This tube is the cylinder of a small air-driven gripping finger. 2,000 are needed a year.

Positions are measured from the rear end face.
- A screwed plug closes each end. The plugs' 20 mm shoulders are 55 mm apart.
- Each plug, from its shoulder inward: 18.1 mm pilot to 1 mm; 16.6 mm groove with a 1 mm O-ring cord to 2.4 mm; M18 x 0.75 male thread to 7 mm.
- A piston with a 16 mm lip seal (16.4 mm across its free lips) and a guide ring runs inside. The lips rest at 10 mm; the ring travels as far as 33 mm.
- The seal slides in from either end and must not be cut.
- The finger is held by its rear plug. Outside, a switch clamped round the 20 mm tube reads a magnet on the piston through the wall.
- Air at up to 8 bar, not oiled; up to 60 °C.

The wall must be non-magnetic and the bore smooth, so I use drawn 6063-T6 aluminium tube, turned at the ends, then bored, reamed and honed to 16 mm. Bare aluminium would wear under the seal and the guide ring, so the tube is then anodised; the bore's H8 and Ra 0.2 apply after anodising. The layer narrows the bore a little, so the honing leaves room for it.

Both ends are alike, so the tube fits either way round. Each has an 18.2 mm O-ring seat. It leaves 0.8 mm for the 1 mm cord, a 20% squeeze. The seat's mouth opens at 20 degrees to 18.9 mm, wider than the fitted ring's 18.6 mm.

Behind the M18 thread, a relief to 8.5 mm lets the threading tool run out. A second 20 degree lead-in narrows from 16.7 mm to the bore, so the 16.4 mm lips enter without meeting an edge. It ends at 9.5 mm, just before the lips' resting place.

The wall is 2 mm along the bore and 0.9 mm at the O-ring seats. There, 8 bar gives 0.8 × 9.1 / 0.9 = 8 MPa.

The part in build123d (millimetres):

```python
"""Barrel. Alike at both ends: lead-in, gasket seat, thread, relief, lead-in to the bore."""

import math
from build123d import *

BARREL_L = 55
BARREL_D = 20
BORE_D = 16  # honed, then anodised; H8 and Ra 0.2 after anodising, for the lip seal
END_THREAD_D = 18
GASKET_SEAT_D, GASKET_SEAT_L = 18.2, 2.6  # squeezes the cord by 20%
SEAL_LEAD_L, SEAL_LEAD_ANGLE = 1, 20  # lead-ins of seat and bore, ISO 3601-2: each opens wider than its seal
RELIEF_DEPTH, RELIEF_W = 8.5, 1.5  # where the barrel's threads run out
EDGE = 0.2  # broken edges


def half_section(outline):
    """The face in the XZ plane that a turned piece is revolved from; outline is [(radius, z), ...]."""
    with BuildSketch(Plane.XZ) as section:
        with BuildLine():
            Polyline(outline, close=True)
        make_face()
    return section.sketch


lead = SEAL_LEAD_L * math.tan(math.radians(SEAL_LEAD_ANGLE))
mouth = [(BARREL_D / 2, EDGE), (BARREL_D / 2 - EDGE, 0), (GASKET_SEAT_D / 2 + lead, 0), (GASKET_SEAT_D / 2, SEAL_LEAD_L),
         (GASKET_SEAT_D / 2, GASKET_SEAT_L), (END_THREAD_D / 2, GASKET_SEAT_L), (END_THREAD_D / 2, RELIEF_DEPTH - RELIEF_W),
         (GASKET_SEAT_D / 2, RELIEF_DEPTH - RELIEF_W), (GASKET_SEAT_D / 2, RELIEF_DEPTH),
         (BORE_D / 2 + lead, RELIEF_DEPTH), (BORE_D / 2, RELIEF_DEPTH + SEAL_LEAD_L)]
with BuildPart() as barrel:
    revolve(half_section(mouth + [(r, BARREL_L - z) for r, z in reversed(mouth)]), Axis.Z)

result = barrel.part
```
